Design the cloth that joins two clips on the back of a powered glove's digit. The clips hold an air tube, whose thrust pulls on the cloth with up to 13 N.

Datum: the tube's axis at the rear clip. With the hand relaxed, the next clip lies 11.5 mm ahead, then 24° toward the palm, then 11.5 mm further. Each clip stands on a shoe 19 mm wide and 7 mm long, whose sole is 11.5 mm below the axis. It is sewn on in two rows 8 mm apart, with stitches 1.7 mm before and behind its middle.

At the rear shoe this piece lies under the previous cloth, 2 mm thick; at the front shoe, over the next. Fingers are up to 16 mm wide, and the thumb 20 mm. The joint, 19 mm below the axis, bends 0 to 36°. The palm side stays open. Yearly need: 280,000.

The thrust sets the band: 14 mm wide in 2 mm faced neoprene, it carries 13 / 28 = 0.46 MPa. That does not tear it, but with jersey on both faces it would stretch by a third or more, some 5 mm between the stitches, and the glove would creep off the fingertip. One facing must therefore be woven polyester, with its warp along the finger, which gives only a few per cent. The band is whole across the joint, so no seam lies where the finger flexes.

The cloth runs 5.5 mm past the middle of each clip. That covers the shoe's 7 mm length with 2 mm to spare and leaves two layers under the stitches. Between the shoes it climbs from the lower layer to the upper one, with bends of 3 mm radius.

At the front shoe, a skirt on each side rolls down round the finger and hangs 6 mm below the roll. The skirts lie 18 mm apart, and spread on a thumb. Each skirt's rear edge is cut at a slant to lie 0.8 mm ahead of the skirt behind it in the relaxed pose. The two are not sewn together, so their hems part to some 2 mm when the finger straightens and nothing has to stretch. Above the joint the edges close instead, and overlap by some 0.5 mm at the top, where the soft cloth gives way. A steel-rule die cuts the blank.

CAD program (FreeCAD, mm):

```python
"""Knuckle bay."""

import math
import FreeCAD as App
import Part
from FreeCAD import Vector

CLOTH_T, CLOTH_Z = 2, -11.5
KNUCKLE = (23, 24)
FINGER = (26.5, 8)
FINGER_ROUND = (14, 3, 5.5, 9)
BAY_SKIRT = 6
BAY_W, BAY_R = FINGER_ROUND[:2]
CLOTH_LAP, BAY_RISE = 5.5, 6.3  # the fabric is lapped this far each way under a clip, and the lower layer rises after it
BAY_KNEE = {KNUCKLE: 6.3, FINGER: 13}  # how far behind the next clip it has risen


def stride(group):
    """From one clip to the next."""
    pitch, bend = group
    half = Vector(pitch / 2, 0, 0)
    return App.Placement(half, App.Rotation(Vector(0, 1, 0), bend)) * App.Placement(half, App.Rotation())


CLOTH_MID = CLOTH_Z - CLOTH_T / 2
UNDER_MID = CLOTH_MID - CLOTH_T


def bay_line(group):
    """The middle of a bay's fabric in x and z: from under the lap at one clip to the top of the lap at the next.

    It is given as (point, normal) pairs: the two ends, and the start, middle and end of each rounded knee.
    """
    far = [stride(group).multVec(Vector(x, 0, CLOTH_MID)) for x in (-BAY_KNEE[group], CLOTH_LAP)]
    points = [Vector(-CLOTH_LAP, 0, UNDER_MID), Vector(BAY_RISE, 0, UNDER_MID), *far]
    slopes = [math.atan2(q.z - p.z, q.x - p.x) for p, q in zip(points, points[1:])]
    normal = lambda slope: Vector(-math.sin(slope), 0, math.cos(slope))
    line = [(points[0], normal(slopes[0]))]
    for knee, a, b in zip(points[1:], slopes, slopes[1:]):
        radius = math.copysign(BAY_R, b - a)
        centre = knee + normal((a + b) / 2) * (radius / math.cos((b - a) / 2))
        for slope in (a, (a + b) / 2, b):
            line.append((centre - normal(slope) * radius, normal(slope)))
    line.append((points[-1], normal(slopes[-1])))
    return line


def bay(group):
    """The fabric along the bay line."""
    line = bay_line(group)
    top = [point + normal * (CLOTH_T / 2) for point, normal in line]
    bottom = [point - normal * (CLOTH_T / 2) for point, normal in reversed(line)]
    edges = []
    for p, q in ((top, bottom), (bottom, top)):
        edges += [
            Part.LineSegment(p[0], p[1]).toShape(),
            Part.Arc(p[1], p[2], p[3]).toShape(),
            Part.LineSegment(p[3], p[4]).toShape(),
            Part.Arc(p[4], p[5], p[6]).toShape(),
            Part.LineSegment(p[6], p[7]).toShape(),
            Part.LineSegment(p[7], q[0]).toShape(),
        ]
    face = Part.Face(Part.Wire(edges))
    face.translate(Vector(0, -BAY_W / 2, 0))
    return face.extrude(Vector(0, BAY_W, 0))


def skirts(group):
    """They hang beside the finger and reach back to the skirts before them, but are not sewn to these: their hems part as the digit straightens, and stretch nothing."""
    pitch, bend = group[0], math.radians(group[1])
    hem = CLOTH_MID - BAY_R
    mitre = lambda down: (BAY_RISE - pitch / 2 - (hem - down) * math.sin(bend)) / math.cos(bend) - pitch / 2
    root = 1.2 - BAY_KNEE[group]

    # the roll over the side of the finger
    y, low, high = BAY_W / 2, CLOTH_MID - CLOTH_T / 2, CLOTH_MID + CLOTH_T / 2
    section = Part.Face(Part.makePolygon([
        Vector(root, y, low), Vector(CLOTH_LAP, y, low),
        Vector(CLOTH_LAP, y, high), Vector(root, y, high), Vector(root, y, low)]))
    roll = section.revolve(Vector(0, y, hem), Vector(-1, 0, 0), 90)

    # the flat skirt below it
    side = [(root, 0), *[(mitre(down), down) for down in (0.5, BAY_SKIRT)], (CLOTH_LAP, BAY_SKIRT), (CLOTH_LAP, 0)]
    y = BAY_W / 2 + BAY_R - CLOTH_T / 2
    outline = [Vector(x, y, hem - down) for x, down in side]
    flat = Part.Face(Part.makePolygon(outline + outline[:1])).extrude(Vector(0, CLOTH_T, 0))

    skirt = roll.fuse(flat)
    return [skirt, skirt.mirror(Vector(0, 0, 0), Vector(0, 1, 0))]


group = KNUCKLE

cloth = bay(group).multiFuse([skirt.transformed(stride(group).toMatrix()) for skirt in skirts(group)])

result = cloth.removeSplitter()
Part.show(result)
```
